Each tail boom of our unmanned aircraft hangs under the wing, and this part joins the two. 80 a year.

Datum: the boom's axis, x aft from its front end, z up. In the wing, two plywood ribs stand 16 mm apart, with 5.5 mm holes for cross bolts at x 70, z 62 and x 146, z 57. The boom has two collars, each 16 mm long with a flat top at z 28, at x 52 and 165. An M6 screw comes up through each and stands 14 mm proud of the flat.

Between the collars, at x 108, a cable plug 10 mm across rises from the boom to z 53, and its lead bends away at z 67. It leaves through the inboard rib: both ribs have an 18 mm hole at x 108, z 66. The flap's and the aileron's leads, 3 mm thick, cross from rib to rib through the same holes, at x 103 and 113, z 69. A spar tube fills the space ahead of x 24. The wing's upper skin slopes from about z 97 at x 64 to z 69 at x 177.

In flight the tail bends the joint with up to 300 N m, either way. The boom must come off for transport.

The joint is unscrewed for every transport, so its threads belong in metal. I mill the saddle from 6061-T6, 16 mm thick, to fill the gap between the ribs.

It stands on the collars with two feet, each 26 mm long. The screws are 113 mm apart, so 300 N m pulls one of them with about 2,650 N. Each thread is in a 22 mm deep blind hole, and the screw engages for 14 mm, more than twice its diameter.

Between the feet the underside rises in an arch. Its middle is a slot 40 mm wide, up to z 72, which leaves room for the plug, its lead and the two leads that cross. About 9 mm of metal remains above the slot, and the ribs on both sides back it there, all but its lowest 3 mm at their lead holes.

Two 5.5 mm cross holes match the ribs, and the flat flanks give a large area for bonding. The top falls toward the rear to stay under the skin.

The part in build123d (millimetres):

```python
"""Boom saddle."""

from build123d import *

PITCH, CLEAR = {3: 0.5, 4: 0.7, 5: 0.8, 6: 1, 8: 1.25}, {3: 3.4, 4: 4.5, 5: 5.5, 6: 6.6, 8: 9}  # ISO metric coarse; ISO 273 medium
SADDLE_W = 16
COLLAR_X = (52, 165)
COLLAR_FLAT = 28
SADDLE = ((40, COLLAR_FLAT, 1), (66, COLLAR_FLAT, 1), (88, 52, 8), (88, 72, 8), (128, 72, 8), (128, 48, 8), (151, COLLAR_FLAT, 1), (177, COLLAR_FLAT, 1), (177, 60, 5), (120, 82, 30), (64, 85, 12), (40, 60, 12))
SADDLE_BOLTS = ((70, 62), (146, 57))
SADDLE_TAP = 22
Z = Vector(0, 0, 1)


def facing(point, way):
    return Location(Plane(point, z_dir=way))


def rounded(corners):
    """A polygon whose corners (x, y, radius) are rounded."""
    with BuildSketch(mode=Mode.PRIVATE) as shape:
        with BuildLine():
            Polyline(*(c[:2] for c in corners), close=True)
        make_face()
        for x, y, radius in corners:
            if radius:
                fillet(shape.vertices().sort_by_distance((x, y, 0))[0], radius)
    return shape.face()


def tapped(d, mouth, way, depth, thread=None):
    """A blind hole, threaded at its major diameter, that ends in the drill's point."""
    core = d - PITCH[d]
    thread = thread or depth - 3 * PITCH[d]
    with BuildPart(mode=Mode.PRIVATE) as hole:
        with BuildSketch(Plane.XZ):
            Polygon((0, 0), (d / 2, 0), (d / 2, thread), (core / 2, thread), (core / 2, depth), (0, depth + 0.3 * core), align=None)
        revolve(axis=Axis.Z)
    return facing(mouth, way) * hole.part


with BuildPart() as saddle:
    with BuildSketch(Plane.XZ):
        add(rounded(SADDLE))
        with Locations(*SADDLE_BOLTS):
            Circle(CLEAR[5] / 2, mode=Mode.SUBTRACT)
    extrude(amount=SADDLE_W / 2, both=True)
    add([tapped(6, (x, 0, COLLAR_FLAT), Z, SADDLE_TAP) for x in COLLAR_X], mode=Mode.SUBTRACT)

result = saddle.part
```
